Seven cables and hoses hang in loops beside a moving machine head. Two equal jaws, face to face, must hold their upper ends on an arm.

- Distances run along the arm from the machine's axis. Lines, by diameter and place: 25 at 285, 20 at 316, 22 at 346, 10 at 384, 12 at 403, 8 at 421 and 6 mm at 436 mm. All centres lie in the plane where the jaws meet.
- The arm is 20 mm high and ends at 462 mm. It has M6 threads at 260, 368 and 452 mm, 12 mm of which should be used by 65 mm screws under 3 mm washers.
- The lines must not slip as the head travels 820 mm, and their jackets must not be cut.
- A fitter must be able to change one line on site.
- Wet surroundings. Two jaws a year.

Acetal is kind to cable jackets, does not rust and takes up almost no water. It also mills cleanly, so seven different half-bores in 20 mm plate cost no tooling. A laser would leave them tapered at that thickness.

The screws set the depth: 65 − 3 − 12 leaves 50 mm for two jaws, 25 mm each. Behind the largest hose 12.7 mm of material remain. The jaw is 20 mm high like the arm, and runs from 250 to 462 mm.

Each bore is 0.4 mm under its line's nominal diameter, so closing the jaws squeezes a jacket of true size by that small amount. Cables and hoses often stray from nominal by more than this, and a thin one would slip. Measure the seven lines as delivered, and put those diameters into the program before the jaws are cut. A thinner replacement gets a wrap of rubber tape. For a thicker one the fitter files its two half-bores wider on site, to 0.4 mm under the new line, and rounds their edges again. At least 7.4 mm stay between neighbouring bores and screw holes on the meeting face, and 6.4 mm between the rounded mouths.

Sharp half-bores would cut a jacket, at the mouths where the lines sway and along the meeting face where a squeezed jacket can be nipped. So their edges are rounded, to 1 mm at the upper and lower mouths and to 0.5 mm along the face where the jaws meet. The smaller rounding runs on along that face's upper and lower edges. Between the mouths, 18 of the 20 mm still grip at the full squeeze, and at the mouths 11.7 mm of material remain behind the largest hose.

The screw holes are 6.6 mm, drilled from the back, one at each end and one between the heavy lines and the light ones. Because the shape is the same above and below its middle, the second jaw is the first one turned over. Three screws open the clamp to change a line.

The model, in CadQuery:

```python
"""Head clamp."""

import cadquery as cq

HEAD_LINES = {"slurry": (25, 1180, 285, 2120), "water": (20, 1120, 316, 2155), "mains": (22, 980, 346, 2185), "signals": (10, 900, 384, 2215),
              "feed motor": (12, 850, 403, 2235), "feed encoder": (8, 800, 421, 2250), "feed brake": (6, 750, 436, 2265)}
CLAMP_H, CLAMP_GRIP = 20, 0.4  # the clamps' bores are so much under the lines
HEAD_CLAMP = ((250, 462), 25, (260, 368, 452))
MOUTH_R, FACE_R = 1, 0.5  # roundings of the half-bores, at their mouths and along the meeting face, to spare the jackets
CLEAR = {3: 3.4, 4: 4.5, 5: 5.5, 6: 6.6, 8: 9, 10: 11, 12: 13.5, 16: 17.5, 20: 22}

ends, deep, screws = HEAD_CLAMP

half = cq.Workplane("XY", origin=(ends[0], 0, 0)).box(ends[1] - ends[0], deep, CLAMP_H, centered=(False, False, True))
for d, _, x, _ in HEAD_LINES.values():
    half = half.cut(cq.Workplane("XY", origin=(x, 0, 0)).cylinder(CLAMP_H, (d - CLAMP_GRIP) / 2))

half = half.copyWorkplane(cq.Workplane("XZ")).pushPoints([(x, 0) for x in screws]).hole(CLEAR[6])
half = half.edges("%CIRCLE and (<Z or >Z)").fillet(MOUTH_R)  # first, so that the smaller rounding can run on round them
half = half.edges("|Z and <Y").edges("not (<X or >X)").fillet(FACE_R)  # all but the jaw's two ends

result = half
```
